Two carriages carry the tower of a wall printer along two rails, and this plate is the body of each. Its datum is the rail's mid-height and the middle of the carriage, on the face toward the wall.

- Four rollers on studs with M5 screws sit 86 mm left and right and 39.5 mm above and below. They run 34 mm in front of the datum face.
- A column is bolted to the wall side by four M6 screws, centred 65 mm left and 8 mm down, 30 mm apart across and 24 mm in height.
- A motor 56.4 mm square stands upright, its axis 43 mm right and 2.3 mm behind the datum face. It sits on a 5 mm plate, 62 mm wide, whose underside is 33 mm up. Two M4 screws hold that plate, 25 mm left and right of the motor's axis and 4 mm in front of the datum face. Its pinion, 35 mm across, reaches down to 10.5 mm.
- Folded covers close the top and bottom, 62 mm up and down. Each has three M4 screws, in the middle and 89 mm left and right, 4 mm in front of the datum face.
- A home sensor and a guard for the pinion are screwed to the wall side by two M3 screws each: the sensor's are 78 mm right, 6.5 and 17.5 mm down, and the guard's 33 and 53 mm right, 3 mm down.

One roller may briefly carry the tower's full 290 N. Dust is about; the year's need is 400.

The rollers must stand square and in one plane, so the plate is milled from 8 mm 6061. It measures 200 x 124 mm, which takes in the studs and puts its edges where the covers close.

The motor's axis lies almost in the plate, so the plate is cut open from the top in two steps. The upper notch is 70 mm wide and leaves 6.8 mm each side of the motor. The lower one, 39 mm wide and down to 7 mm, leaves 2 mm each side of the pinion. Its 3.5 mm corners suit the cutter. The step between them, at 33 mm, carries the motor's plate on two M4 threads.

That leaves an arm 22 mm wide for the upper right roller. With 290 N acting 30 mm from the plate's middle, and 17 mm of width beside the stud's hole, the stress is 290 x 30 / (17 x 8² / 6) = 48 MPa, which 6061-T6 carries easily.

The covers screw into M4 threads in the edges, with 2 mm of metal either side. M3 threads hold a home sensor and a guard for the pinion.

CAD program (CadQuery, mm):

```python
"""Carriage plate.

The solid's origin is the brief's datum, with x to the right, y up and z away from the wall.
The places below are the printer's: x to the right, y toward the wall, z up, with the datum at (365, 48, 0).
"""

from math import radians, tan
import cadquery as cq


def grid(dx, dy):
    """Four points at the corners of a dx by dy rectangle."""
    return [(x, y) for x in (-dx / 2, dx / 2) for y in (-dy / 2, dy / 2)]


PITCH = {3: 0.5, 4: 0.7, 5: 0.8, 6: 1, 8: 1.25}
CLEAR = {3: 3.4, 4: 4.5, 5: 5.5, 6: 6.6}
SLOT_PITCH = 30
ROD_Z = 25.5
CARRIAGE_X, CARRIAGE_L, CARRIAGE_H, CARRIAGE_T = 365, 200, 124, 8
ROLLER_REACH = 14
STUD_X = 86
COVER_HOLES = (-89, 0, 89)
TRAVEL_MOTOR_X = 408
MOTOR_PLATE_Z = 33
MOTOR_PLATE_HOLES = (-25, 25)
MOTOR_NOTCH, PINION_NOTCH, PINION_NOTCH_Z, CUTTER_R = 70, 39, 7, 3.5
CUP_Z = 6.5
CUP_HOLES = [(-10, -9.5), (10, -9.5)]
SENSOR_SIZE = (30, 18, 10)
SENSOR_HOLES = [(-7, -5.5), (-7, 5.5)]
COLUMN_X = 300
COLUMN_HOLES = grid(SLOT_PITCH, 24)


def spread(seat, pattern):
    """The places of a hole pattern on one seat."""
    return [(seat[0] + x, seat[1] + y) for x, y in pattern]


notch = TRAVEL_MOTOR_X - CARRIAGE_X
STUDS = grid(2 * STUD_X, 2 * (ROD_Z + ROLLER_REACH))
PINION_GUARD = (notch, CUP_Z)
COLUMN_SEAT = (COLUMN_X - CARRIAGE_X, -8)
HOME_SENSOR = ((CARRIAGE_L - SENSOR_SIZE[0]) / 2, -12)


def blind_thread(size, depth):
    """A tapped hole, drilled three pitches deeper, that ends in the drill's point."""
    drill_r = (size - PITCH[size]) / 2
    drilled = depth + 3 * PITCH[size]
    point = drill_r / tan(radians(59))
    return (
        cq.Workplane("XY")
        .polyline([
            (0, 0),
            (size / 2, 0),
            (size / 2, -depth),
            (drill_r, -depth),
            (drill_r, -drilled),
            (0, -drilled - point),
        ])
        .close()
        .revolve(360, (0, 0), (0, 1))
    )


plate = (
    cq.Workplane("XY")
    .rect(CARRIAGE_L, CARRIAGE_H)
    .extrude(CARRIAGE_T)
    .edges("|Z")
    .chamfer(2)
)

for width, floor in ((MOTOR_NOTCH, MOTOR_PLATE_Z), (PINION_NOTCH, PINION_NOTCH_Z)):
    plate = plate.cut(
        cq.Workplane("XY")
        .center(notch, floor + CARRIAGE_H / 2)
        .rect(width, CARRIAGE_H)
        .extrude(CARRIAGE_T)
        .edges("|Z")
        .fillet(CUTTER_R)
    )

for diameter, places in (
    (5, STUDS),
    (CLEAR[6], spread(COLUMN_SEAT, COLUMN_HOLES)),
    (3, spread(HOME_SENSOR, SENSOR_HOLES) + spread(PINION_GUARD, CUP_HOLES)),
):
    plate = (
        plate.faces(">Z")
        .workplane(origin=(0, 0, 0))
        .pushPoints(places)
        .hole(diameter)
    )

down = blind_thread(4, 8)
up = down.rotate((0, 0, 0), (0, 0, 1), 180)
for x in COVER_HOLES:
    plate = plate.cut(down.translate((x, CARRIAGE_H / 2, CARRIAGE_T / 2)))
    plate = plate.cut(up.translate((x, -CARRIAGE_H / 2, CARRIAGE_T / 2)))
for x in MOTOR_PLATE_HOLES:
    plate = plate.cut(down.translate((notch + x, MOTOR_PLATE_Z, CARRIAGE_T / 2)))

result = plate
```
